A 12 kg battery, 290 mm long and 112 mm high, stands on the steel floor plate of a service robot that is often carried in vans. One of these parts at each end must keep it from sliding lengthwise or hopping, with a knock of 2 g (235 N) as the worst case. A foam pad 100 mm wide, 40 high and 3 thick goes between part and battery, from 6 to 46 mm above the plate, and works when squeezed by a third. The plate is free for 50 mm beyond each end of the battery. The battery slides out at one end, where only a long driver from above can reach. We need 200 a year.

One folded strip does both jobs: an upright against the battery's end and a lip over its top. It is 2 mm 5052 sheet, laser-cut and bent, which needs no tooling and folds without cracking at a 2 mm inside radius.

The upright stands 2 mm off the battery, so the 3 mm pad is squeezed by a third. The pad pushes about 25 mm above the foot. With 235 N that bends the 110 mm wide strip with 5.9 N m, or 89 MPa across the screw holes, well under the sheet's yield.

The lip reaches 27 mm over the battery with 0.5 mm of air, so it catches a hop without clamping the case. The foot points away from the battery and has two holes for M5 screws, 80 mm apart, where a driver from above meets them squarely.

CAD program (CadQuery, mm):

```python
"""Battery bracket. Hooks over one end of the battery; its foam pad is squeezed by a third."""

import cadquery as cq

BATTERY = (212, 290, 112)
BRACKET_WIDTH = 110
BRACKET_FOOT = 26
SHEET, BEND_R = 2, 2
CLEARANCE = {2: 2.4, 2.5: 2.9, 3: 3.4, 4: 4.5, 5: 5.5, 6: 6.6, 8: 9}

SCREW_Y = BATTERY[1] / 2 + BRACKET_FOOT - 7
BRACKET_SCREWS = [(x * (BRACKET_WIDTH - 30) / 2, SCREW_Y) for x in (1, -1)]

inside = BATTERY[1] / 2 + BEND_R
outside = inside + SHEET
under = BATTERY[2] + 0.5
top = under + SHEET
hook_end = inside + SHEET / 2 - 30
foot_end = inside + SHEET / 2 + BRACKET_FOOT

near = cq.selectors.NearestToPointSelector

bracket = (
    cq.Workplane("YZ")
    .polyline([
        (hook_end, top),
        (outside, top),
        (outside, SHEET),
        (foot_end, SHEET),
        (foot_end, 0),
        (inside, 0),
        (inside, under),
        (hook_end, under),
    ])
    .close()
    .extrude(BRACKET_WIDTH / 2, both=True)
    # outer, then inner side of the two bends
    .edges(near((0, outside, top)) + near((0, inside, 0)))
    .fillet(BEND_R + SHEET)
    .edges(near((0, inside, under)) + near((0, outside, SHEET)))
    .fillet(BEND_R)
    # screw holes in the foot
    .copyWorkplane(cq.Workplane("XY", origin=(0, 0, SHEET)))
    .pushPoints(BRACKET_SCREWS)
    .hole(CLEARANCE[5], SHEET)
)

result = bracket
```
